Under each motor of a drone, a round pod open at the bottom houses a 35 A speed controller that must be held in place and cooled. The pod is 69 mm across inside; from its lower rim, the controller's board lies 7 mm up, with cooling fins reaching down to 2.5 mm above the rim over an area of 32 x 30 mm, and with two 3.2 mm holes 29.5 mm either side of the middle, under bosses in the pod that take 2.9 x 13 mm tapping screws. We need 150 closures a year for air at 40 °C with cane dust, and nothing may hang below the rim.

The closure can do the clamping as well. Two posts, 8.6 mm across and 7 mm high, press the controller's board against the pod's bosses, and the same two screws hold everything.

The disc is 68.6 mm across, 0.2 mm clear of the pod all round, and 1.5 mm thick. That leaves 1 mm under the fins. The screw heads sink into 6 mm counterbores 3 mm deep, so nothing stands below the rim.

For cooling, the disc is a grille, about 30 % open: five rings of 3.4 x 2.6 mm windows, 5 mm apart, and an 8 mm hole in the middle. Windows within 7 mm of a post's axis are left out, to keep its root solid. The openings let fine dust in, and I accept that for the air.

Powder printing in PA12 makes posts, counterbores and grille in one go without tooling, and the nylon bears the warmth. The piece is painted.

The part in build123d (millimetres):

```python
"""Pod cover. Vented underside; its two posts clamp the speed controller."""

from build123d import *

POD_R = 36.5
POD_BOTTOM = -14
POD_WALL = 2
POD_BOSS_Y, ESC_Z = 29.5, -7
CMIN = (Align.CENTER, Align.CENTER, Align.MIN)
SHELL_T = 1.5
POD_BOSSES = [(0, -POD_BOSS_Y), (0, POD_BOSS_Y)]

with BuildPart() as cover:
    with BuildSketch():
        Circle(POD_R - POD_WALL - 0.2)
        for radius in range(9, 30, 5):
            vents = PolarLocations(radius, 4 * round(radius / 3)).local_locations
            with Locations(*[vent for vent in vents if all((vent.position - Vector(boss)).length > 7 for boss in POD_BOSSES)]):
                Rectangle(3.4, 2.6, mode=Mode.SUBTRACT)
        Circle(4, mode=Mode.SUBTRACT)
    extrude(amount=SHELL_T)
    with Locations(*POD_BOSSES):
        Cylinder(4.3, ESC_Z - POD_BOTTOM, align=CMIN)
    with Locations(*[Location((x, y, 0), (180, 0, 0)) for x, y in POD_BOSSES]):
        CounterBoreHole(1.6, 3, 3)

result = cover.part
```
